Design the rear wall of a wide wooden drawer. Datum: its lower edge, mid-length.

The drawer is 629.5 mm wide over its sides, which are 12 mm thick, 152 mm high and cut to suit your joint. The bottom is a 6 mm sheet with its underside 17 mm up, also cut to suit. Under it run two metal slides, 20 mm wide and reaching up to 17 mm, centred 282.75 mm either side of the middle. They continue past this wall to the rear. Each then turns up behind it and sends a pin forward, 5.8 mm across and 9 mm long, at 31 mm up. The pins keep the rear of the drawer from lifting, with about 20 N between them.

Clothes slide against the wall whenever the drawer is stopped short, for years. The inside is seen and touched, and should look like good joinery. 8,000 a year.

Repeated knocks from inside try to push this wall off the sides, so the joint should lock without relying on glue. I use cherry, 15 mm thick, with five half-blind dovetail sockets at each end. They are 10 mm deep and widen away from the inside, so the sides' tails cannot draw out along the drawer. The sockets have the cutter's round shape.

A groove 6.2 mm high and 5 mm deep takes the bottom. It runs out within the lowest sockets, where the tails hide it.

Two notches, 22 mm wide and 20 mm high, let the slides through with 1 mm at each side and 3 mm above. Over each is a 6 mm hole for the pin, 10 mm deep from behind, which leaves 5 mm of wood so that nothing shows inside. Clear varnish over a honey stain keeps the surface smooth for clothes.

CAD program (OpenSCAD, mm):

```openscad
// Wide drawer back.

$fn = 96;

CASE_W = 1420;
POST = 50;
INNER = CASE_W / 2 - POST;
PLAY = 0.2;
CORNER_R = 3;
PLY_T = 6;
GAP = 3;
FRONT_W = INNER - 1.5 * GAP;
BOX_H = 152;
BOX_LIFT = 5;
BOX_INSET = 13;
END_T = 15;
BOTTOM_GROOVE = 5;
// half-blind dovetails
TAILS = 5;
TAIL_D = 17;
TAIL_L = 10;
TAIL_ANGLE = 14;
TAIL_CENTRE = 3;
BOX_W = FRONT_W - 2 * BOX_INSET;
TAIL_PITCH = 2 * (TAIL_D - TAIL_L * tan(TAIL_ANGLE));
TAIL_YS = [for (i = [0 : TAILS - 1]) BOX_H / 2 + (i - (TAILS - 1) / 2) * TAIL_PITCH];
SLIDE_INSET = 32;
SLIDE_W = 20;
SLIDE_H = 22;
HOOK_HOLE = 6;
HOOK_DEPTH = 10;
HOOK_RISE = 14;
BOTTOM_Z = SLIDE_H - BOX_LIFT;
SLIDE_XS = [SLIDE_INSET - BOX_W / 2, BOX_W / 2 - SLIDE_INSET];

// the slides pass through the back
WINDOW_W = SLIDE_W + 2;
WINDOW_TOP = BOTTOM_Z + CORNER_R;

eps = 0.01;

// What the dovetail cutter sweeps: its wide end on z = 0, round about the origin and running out along +x.
module dovetail(d) {
    h = TAIL_L + eps;
    hull()
        for (x = [0, TAIL_D])
            translate([x, 0, 0])
                cylinder(h = h, r1 = d / 2, r2 = d / 2 - h * tan(TAIL_ANGLE));
}

// An inner front or a back with its sockets and groove; the inside face is at z = END_T.
module box_end() {
    difference() {
        translate([-BOX_W / 2, 0, 0])
            cube([BOX_W, BOX_H, END_T]);

        for (s = [-1, 1], y = TAIL_YS)
            translate([s * (BOX_W / 2 - TAIL_CENTRE), y, END_T - TAIL_L])
                rotate([0, 0, s < 0 ? 180 : 0])
                    dovetail(TAIL_D);

        // groove
        translate([-BOX_W / 2 - eps, BOTTOM_Z, END_T - BOTTOM_GROOVE])
            cube([BOX_W + 2 * eps, PLY_T + PLAY, BOTTOM_GROOVE + eps]);
    }
}

module windows() {
    for (x = SLIDE_XS)
        translate([x, 0, -eps])
            linear_extrude(END_T + 2 * eps)
                offset(r = CORNER_R)
                    offset(delta = -CORNER_R)
                        square([WINDOW_W, 2 * WINDOW_TOP], center = true);
}

module hook_holes() {
    for (x = SLIDE_XS)
        translate([x, BOTTOM_Z + HOOK_RISE, -eps])
            cylinder(h = HOOK_DEPTH + eps, d = HOOK_HOLE);
}

difference() {
    box_end();
    windows();
    hook_holes();
}
```
